- One of eight equal coils in a two-phase stepper, 45° apart; four in series make a phase.
- Needs at least 125 ampere-turns at 5.8 A, and no more than 0.5 ohm for the four.
- Datum: motor axis and mid-length of the stator, with the pole along x, y across it and z along the motor.
- Insulated pole: up to 5.66 either side of its centreline, and 42.5 to each end from mid-length.
- Each slot beside the pole opens to the bore through a mouth 2.5 wide.
- Room along the pole: radius 27.5 to 35.84 at the tightest place. A wire guide starts at z 48.5.
- Both ends go straight rearward through 1.35 holes at (35.3, -6.2) and (31.3, 10.7) in a board whose far face is at z 52.1, and are soldered there.
- 160,000 a year; hot for hours at standstill.

At 5.8 A, 24 turns give 139 ampere-turns. Enamelled copper of 1.0 mm, 1.05 over the enamel, averages about 207 mm a turn here. Four coils take 19.8 m, or 0.0175 x 19.8 / 0.785 = 0.44 ohm.

The wire is needle-wound directly on the insulated pole, because a closed coil couldn't pass the pole's shoe. Turns lie 1.13 apart in layers of 6, 5, 5, 5 and 3. That stack narrows toward the next coil and leaves about 3 mm between the two for the needle. The slot's mouth is narrower, so the needle must be less than 2.5 mm wide.

The first wire's centre runs 6.2 from the pole's centreline, which just clears the insulation at its thickest place. Its corners bend at 1.5 mm, and each corner advances a quarter of the pitch. The last layer tops out at z 48.1, under the guide. An odd number of layers and a short last one bring both ends out at their holes, and they stand 0.8 mm proud for solder.

The part in FreeCAD (millimetres):

```python
"""Coil."""

import math
import FreeCAD as App
import Part
from FreeCAD import Vector

STACK_L = 82
SADDLE_H = 1.5
RIM_H = 7.5
WIRE_D = 1.05
WIRE_PITCH, LAYER_TURNS = 1.13, (6, 5, 5, 5, 3)  # 24 turns a pole, 0.44 ohm a phase
COIL_OUT, COIL_SIDE, COIL_BEND = 35.3, 6.2, 1.5  # middle of the first wire
BOARD_T = 1.6
GUIDE_T = 2
COIL_ENDS = [(COIL_OUT, -COIL_SIDE), (COIL_OUT - (LAYER_TURNS[-1] + 0.5) * WIRE_PITCH, COIL_SIDE + (len(LAYER_TURNS) - 1) * WIRE_PITCH)]
PIN_END = 0.8
QUARTER_ROUND = 4 * (math.sqrt(2) - 1) / 3  # handle of a Bezier curve that follows a quarter circle


def coil_corners():
    """The wire's ends and corners: place round the pole, radius and advance along the pole. z = 0 is the middle of the stack."""
    tip = STACK_L / 2 + RIM_H + GUIDE_T + BOARD_T + PIN_END
    corners = [(Vector(0, COIL_ENDS[0][1], tip), 0, 0)]
    for layer, turns in enumerate(LAYER_TURNS):
        rise, advance = layer * WIRE_PITCH, WIRE_PITCH / 4 * (1 if layer % 2 else -1)
        y, z, r = COIL_SIDE + rise, STACK_L / 2 + SADDLE_H + WIRE_D / 2 + rise, COIL_BEND + rise
        for turn in range(turns):
            climb = WIRE_PITCH * (turn == turns - 1)
            corners += [(Vector(0, *place), r, advance) for place in ((-y, -z), (y, -z), (y, z))]
            corners += [(Vector(0, -y - climb, z), r + climb, advance)]
    return corners[:-2] + [(Vector(0, COIL_ENDS[1][1], tip), 0, 0)]


corners = coil_corners()
along = Vector(COIL_OUT, 0, 0)
start = last = along + corners[0][0]
edges = []
for (before, _, _), (corner, r, advance), (after, _, _) in zip(corners, corners[1:], corners[2:]):
    come, go = (corner - before).normalize() * r, (after - corner).normalize() * r
    enter = along + corner - come
    edges.append(Part.LineSegment(last, enter).toShape())
    along = along + Vector(advance, 0, 0)
    last = along + corner + go
    bend = Part.BezierCurve()
    bend.setPoles([enter, enter + come * QUARTER_ROUND, last - go * QUARTER_ROUND, last])
    edges.append(bend.toShape())
edges.append(Part.LineSegment(last, along + corners[-1][0]).toShape())
wire = Part.Wire(edges)
profile = Part.Wire([Part.makeCircle(WIRE_D / 2, start)])
coil = wire.makePipeShell([profile], True, False)

result = coil
Part.show(result)
```
